The moving end of a cable chain must be tied to a slide's carriage, 158 mm square and 18 mm thick. Measure from the carriage's middle, its side edge and its top face. The edge has two M4 threads, 12.5 mm to either side of the middle and 7 mm below the top. The chain's end link stands on a level seat 17.4 mm above the top face, with two holes for M3 at 110.5 mm toward the tail, 14.4 and 24.4 mm out from the edge. Another slide and its cables cross overhead, so within 95 mm of the middle nothing may rise above the top face. The chain pulls with a few newtons. We make 60 a year.

Since nothing may rise near the middle, the bracket runs low along the carriage's edge first and climbs only beyond the crossing slide. A strap 18 mm high stays 1 mm below the top face. At 104 mm from the middle an upright leg begins, 24 mm long, and one bend at its top makes the shelf for the end link.

It is one blank of 3.04 mm 5052-H32, laser-cut and bent once at 3.2 mm inside radius. The strap lies against the carriage up to its corner, so against a push inward only about 31 mm of it stands free before the link's studs. Outward only its own two screws hold it, and 98 mm stands free from the nearer one. There 5 N at the link bends it by about 0.6 mm, with about 23 MPa at the slot, and 5052-H32 yields at about 160 MPa. For a few newtons that is plenty. The link is held by two M3 studs pressed flush into the shelf, so its nuts go on from above. The strap also has an upright slot, 4.5 by 11 mm.

The model, in build123d:

```python
"""X chain bracket.

x runs from the carriage's middle, with the tail at -x. The carriage's side edge is at y = -79 and its top face at z = 62.
The tow link is the chain's end link.
"""

import math
from collections import namedtuple
from functools import cache
from build123d import *

PX = (1, 0, 0)
PZ = (0, 0, 1)
BOTH = (-1, 1)
PITCH = {2.5: 0.45, 3: 0.5, 4: 0.7, 5: 0.8, 6: 1}
CLEARANCE = {2.5: 2.9, 3: 3.4, 4: 4.5, 5: 5.5, 6: 6.6}
COUNTERBORE = {2.5: 5.2, 3: 6, 4: 8, 5: 9.5, 6: 11}
LEAD_IN = 0.4
Holes = namedtuple("Holes", "name kind size depth out points through sunk", defaults=(False, 0))
WIDTH = 158
EDGE = WIDTH / 2
SHEET_T = 2.28
STRAP_T = 3.04
STRAP_R = 3.2
LINK_PITCH = 20
LINK_H = 20
LINK_PLAY = 0.2
CHAIN_Y = 98.4
CHAIN_Z = SHEET_T + LINK_H / 2 + LINK_PLAY
CHAIN_R = 42
CHAIN_DIP = 20
CHAIN_TOP = CHAIN_Z + 2 * CHAIN_R
END_BOLTS = 10
TOW_BOLT_X = 8.5
Tow = namedtuple("Tow", "x z shelf_x strap_z")  # the tow link's pin from the carriage's middle, and its bracket
TOW = {-1: Tow(-119, CHAIN_TOP - LINK_PITCH * math.sin(math.radians(CHAIN_DIP)), (-128, -104), (43, 61)),
       1: Tow(-45, CHAIN_TOP, (-43, -26), (49, 61))}
SHELF_OUT, STRAP_END, STRAP_BOLT_X, STRAP_BOLT_Z, STRAP_SLOT_X, STRAP_SLOT = 114, 20, 12.5, 55, -62, (4.5, 11)
STUD_D = 3


def shelf_z(side):
    return TOW[side].z - LINK_H / 2 - LINK_PLAY


def shelf_bolts(side):
    return Holes("studs", "plain", STUD_D, STRAP_T, PZ, [(TOW[side].x + TOW_BOLT_X, side * CHAIN_Y + s * END_BOLTS / 2, shelf_z(side)) for s in BOTH], True)


CUT = Mode.SUBTRACT
UPWARD, DOWNWARD = (Align.CENTER, Align.CENTER, Align.MIN), (Align.CENTER, Align.CENTER, Align.MAX)


def block(x, y, z, mode=Mode.ADD):
    """A box between two x, two y and two z."""
    with Locations(tuple(sum(v) / 2 for v in (x, y, z))):
        Box(*(abs(v[1] - v[0]) for v in (x, y, z)), mode=mode)


def drill(*sets):
    for holes in sets:
        d = CLEARANCE[holes.size] if holes.kind == "clear" else holes.size
        with Locations(*[Plane(p, z_dir=holes.out) for p in holes.points]):
            Cylinder(d / 2, holes.depth, align=DOWNWARD, mode=CUT)
            if holes.kind == "tapped" and not holes.through:
                Cylinder((d - PITCH[d]) / 2, holes.depth + 2 * PITCH[d], align=DOWNWARD, mode=CUT)
            if holes.kind == "bored":
                Cone(d / 2, d / 2 + LEAD_IN, LEAD_IN, align=DOWNWARD, mode=CUT)
            if holes.sunk:
                with Locations((0, 0, -holes.sunk)):
                    Cylinder(COUNTERBORE[holes.size] / 2, holes.sunk + 3, align=UPWARD, mode=CUT)


def outline(plane, corners):
    """A face through corners (u, v), or (u, v, radius) where one is rounded."""
    with BuildSketch(plane) as sketch:
        Polygon(*[c[:2] for c in corners], align=None)
        for corner in corners:
            if len(corner) > 2:
                fillet(sketch.vertices().sort_by_distance((*corner[:2], 0))[0], corner[2])
    return sketch.sketch


def prism(face, way, length, mode=Mode.ADD):
    extrude(face, amount=length, dir=way, mode=mode)


def across(y):
    """The plane at y, with x and z as its coordinates."""
    return Plane.XZ.offset(-y)


def angle_section(plane, corner, u_end, v_end, t, r):
    """A strip bent once: the outer corner, and where its legs end along u and v."""
    u, v = corner
    du, dv = math.copysign(t, u_end - u), math.copysign(t, v_end - v)
    return outline(plane, [(u, v, r + t), (u_end, v), (u_end, v + dv), (u + du, v + dv, r), (u + du, v_end), (u, v_end)])


def strap_holes(side):
    return Holes("carriage", "clear", 4, STRAP_T, (0, side, 0), [(s * STRAP_BOLT_X, side * (EDGE + STRAP_T), STRAP_BOLT_Z) for s in BOTH], True)


def chain_bracket(side):
    """A strap on the carriage's edge, with a shelf for the tow link."""
    tow, y = TOW[side], side * EDGE
    prism(angle_section(Plane.YZ.offset(tow.shelf_x[0]), (y, shelf_z(side)), side * SHELF_OUT, tow.strap_z[0], STRAP_T, STRAP_R), PX, tow.shelf_x[1] - tow.shelf_x[0])
    block((tow.shelf_x[0], STRAP_END), (y, y + side * STRAP_T), tow.strap_z)
    drill(strap_holes(side), shelf_bolts(side))


@cache
def make_x_chain_bracket():
    with BuildPart() as part:
        chain_bracket(-1)
        with BuildSketch(across(-EDGE)):
            with Locations((STRAP_SLOT_X, sum(TOW[-1].strap_z) / 2)):
                SlotOverall(STRAP_SLOT[1], STRAP_SLOT[0], rotation=90)
        extrude(amount=STRAP_T, mode=CUT)
    return part.part


result = make_x_chain_bracket()
```
